Six small floodlights on a sewer drone each need a housing, 180 a year, that holds a light board, takes away its heat and keeps spray off it. The board is 12 x 18 x 1 mm with 2 mm corners, carries one white LED of about 1.5 W, and is bonded in; a flat clear window is bedded on the front. From the housing's middle, two M2 screws pass through window and housing at ±12.5 mm along its length into the drone's wall, and the wires leave backwards 5.5 mm off the middle through a sleeve made for a 5.5 mm hole. The rotors move air over it, and the lamp is dimmed when they stand.

Heat settles the material. The LED's 1.5 W has to spread from a small board to the outside air, and a plastic housing would hold it in. I mill the body from 6061-T6 flat bar and anodise it black against damp and stray reflections.

It is 16 x 32 x 5 mm. The pocket is 12.6 x 18.6 mm, which leaves 0.3 mm a side round the board, and 3.2 mm deep, so 2.2 mm remain above the board for the LED and solder joints. Below it 1.8 mm of metal spreads the heat. The pocket's 2 mm corners match the board and let in a cutter of up to 4 mm.

The front face is one flat ring, at least 1.7 mm wide, for the window's bed of silicone. The screw holes lie outside the pocket, with 2 mm of metal between. The 5.5 mm wire hole grips the sleeve, which is filled round its wires.

The part in CadQuery (millimetres):

```python
"""Lamp body."""

import cadquery as cq

M2_CLEAR = 2.4
LAMP, LAMP_R, LAMP_HOLES = (16, 32, 5), 4, 25
LAMP_POCKET, LAMP_POCKET_R = (12.6, 18.6, 3.2), 2
LAMP_WIRE_V = -5.5
LAMP_WIRE_D = 5.5


def slab(size, r, z0, z1):
    """A plate with round corners between two heights."""
    return (
        cq.Workplane("XY", origin=(0, 0, z0))
        .rect(*size)
        .extrude(z1 - z0)
        .edges("|Z")
        .fillet(r)
    )


lamp = slab(LAMP[:2], LAMP_R, 0, LAMP[2]).cut(
    slab(LAMP_POCKET[:2], LAMP_POCKET_R, LAMP[2] - LAMP_POCKET[2], LAMP[2])
)
wire_hole = (
    cq.Workplane("XY")
    .center(0, LAMP_WIRE_V)
    .circle(LAMP_WIRE_D / 2)
    .extrude(LAMP[2])
)
screw_holes = (
    cq.Workplane("XY")
    .rarray(1, LAMP_HOLES, 1, 2)
    .circle(M2_CLEAR / 2)
    .extrude(LAMP[2])
)

result = lamp.cut(wire_hole).cut(screw_holes)
```
